This is the body of a rack that holds 24 vials upright in a machine. Datum: nest surface at the rack's centre; x along, y across, z up.

- Outside 127.76 x 85.48 mm, ±0.25 mm; at most 38 mm high.
- Guide 10.5 mm vial bodies at 6 x 4 places, 18 mm pitch, centred. The 48 mm vials stand at z 4.5; leave 15 mm free above.
- Hold a 1 mm stainless floor plate, underside at z 3.5. Its edges, at y ±41.74, bear at x ±25.5 to 33.5 and ±53.83 to 61.83. Beyond x ±61.83 it fills the full outside size.
- The plate brings 50 N down.
- Clear a nest key at the -y edge: 48 mm long, centred, 4.5 mm high, 5 mm deep. Turned round, the body must not seat.
- Two identical racks, 1.8 N each, stack on top, level.
- -80 to 121 °C, washed and autoclaved; gloved hands.
- 600 a year.

The plate's edge and the outside width leave 1 mm for each side, so this is an inverted U of 1 mm sheet. 316L stands the autoclave and welds to the plate. The blank is laser cut with all its openings, and a U-die folds both walls in one stroke.

At 34 mm high it leaves 18.5 mm of vial free. Holes of 11 mm give the vials 0.25 mm a side. Steps of 2.2 x 6.5 mm at the lower corners let the plate's ends through, with 0.15 mm of play lengthwise. A 51 x 5.5 mm notch in one wall passes the key; the plain wall does not.

The next rack's walls would rest on the bends where they slope at 30 degrees. So the middle 57 mm of each bend stays flat, as a tab flush with the wall, with a relief at each end to part flat metal from folded. Six slots in each wall, 35.5 x 6 mm with R2 corners, let water and steam through.

The model, in build123d:

```python
"""Shell. Deck and walls, folded from one blank. Origin: the middle, level with the feet; the notch is at -y."""

from build123d import *

LENGTH, WIDTH = 127.76, 85.48       # ANSI/SLAS 1 microplate footprint
HEIGHT = 34
T = 1                               # sheet
COLUMNS, ROWS, PITCH = 6, 4, 18
VIAL_D = 10.5                       # body
BEND_R = 1                          # inside
HOLE_D = VIAL_D + 0.5
SLOT_L, SLOT_W, SLOT_R = 35.5, 6, 2
SLOT_COLUMNS, SLOT_PITCH_X = 3, 41
SLOT_ROWS, SLOT_PITCH_Z = 2, 10.5
SLOT_Z = 12.5                       # middle of the lower row
TAB_L, TAB_R = 57, 1                # flush with the walls' outside; they carry the walls of the next rack
RELIEF_W = 1.5                      # cut at each end of a tab
RELIEF_IN = 2.5                     # from the wall's outside
RELIEF_DOWN = 3.5                   # from the deck's top down the wall
STEP_W, STEP_H = 2.2, 6.5           # at the lower corners of the walls, for the floor's ears
NOTCH_L, NOTCH_H = 51, 5.5          # tells the two ways round apart; the opposite wall is plain
CORNER_R = 1
ON_EDGE = (Align.CENTER, Align.MIN)

with BuildPart() as shell:
    # folded section
    with BuildSketch(Plane.YZ) as section:
        Rectangle(WIDTH, HEIGHT, align=ON_EDGE)
        fillet(section.vertices().group_by(Axis.Y)[-1], BEND_R + T)
        with BuildSketch(mode=Mode.SUBTRACT) as inside:
            Rectangle(WIDTH - 2 * T, HEIGHT - T, align=ON_EDGE)
            fillet(inside.vertices().group_by(Axis.Y)[-1], BEND_R)
    extrude(amount=LENGTH / 2, both=True)

    # the middle of each bend is cut away, with a round-ended relief at each end
    with BuildSketch(Plane.XY.offset(HEIGHT)):
        with GridLocations(0, WIDTH, 1, 2):
            Rectangle(TAB_L + 2 * RELIEF_W, 2 * RELIEF_IN - RELIEF_W)
            with GridLocations(TAB_L + RELIEF_W, 0, 2, 1):
                SlotOverall(2 * RELIEF_IN, RELIEF_W, rotation=90)
    extrude(amount=-RELIEF_DOWN, mode=Mode.SUBTRACT)

    # there the deck stays flat, as two tabs
    with BuildSketch(Plane.XY.offset(HEIGHT)):
        RectangleRounded(TAB_L, WIDTH, TAB_R)
    extrude(amount=-T)

    # vial holes
    with BuildSketch(Plane.XY.offset(HEIGHT)):
        with GridLocations(PITCH, PITCH, COLUMNS, ROWS):
            Circle(HOLE_D / 2)
    extrude(amount=-T, mode=Mode.SUBTRACT)

    # slots and corner steps, through both walls
    with BuildSketch(Plane.XZ):
        with Locations((0, SLOT_Z + SLOT_PITCH_Z / 2)):
            with GridLocations(SLOT_PITCH_X, SLOT_PITCH_Z, SLOT_COLUMNS, SLOT_ROWS):
                RectangleRounded(SLOT_L, SLOT_W, SLOT_R)
        with GridLocations(LENGTH, 0, 2, 1):
            Rectangle(2 * STEP_W, STEP_H, align=ON_EDGE)
    extrude(amount=WIDTH / 2, both=True, mode=Mode.SUBTRACT)

    # notch
    with BuildSketch(Plane.XZ):
        Rectangle(NOTCH_L, NOTCH_H, align=ON_EDGE)
    extrude(amount=WIDTH / 2, mode=Mode.SUBTRACT)

    # round the corners of feet and steps
    across = shell.edges().filter_by(Axis.Y)
    feet = across.group_by(Axis.Z)[0]
    steps = across.filter_by_position(Axis.Z, STEP_H - T / 2, STEP_H + T / 2).group_by(Axis.X)
    fillet(feet + steps[0] + steps[-1], CORNER_R)

result = shell.part
```
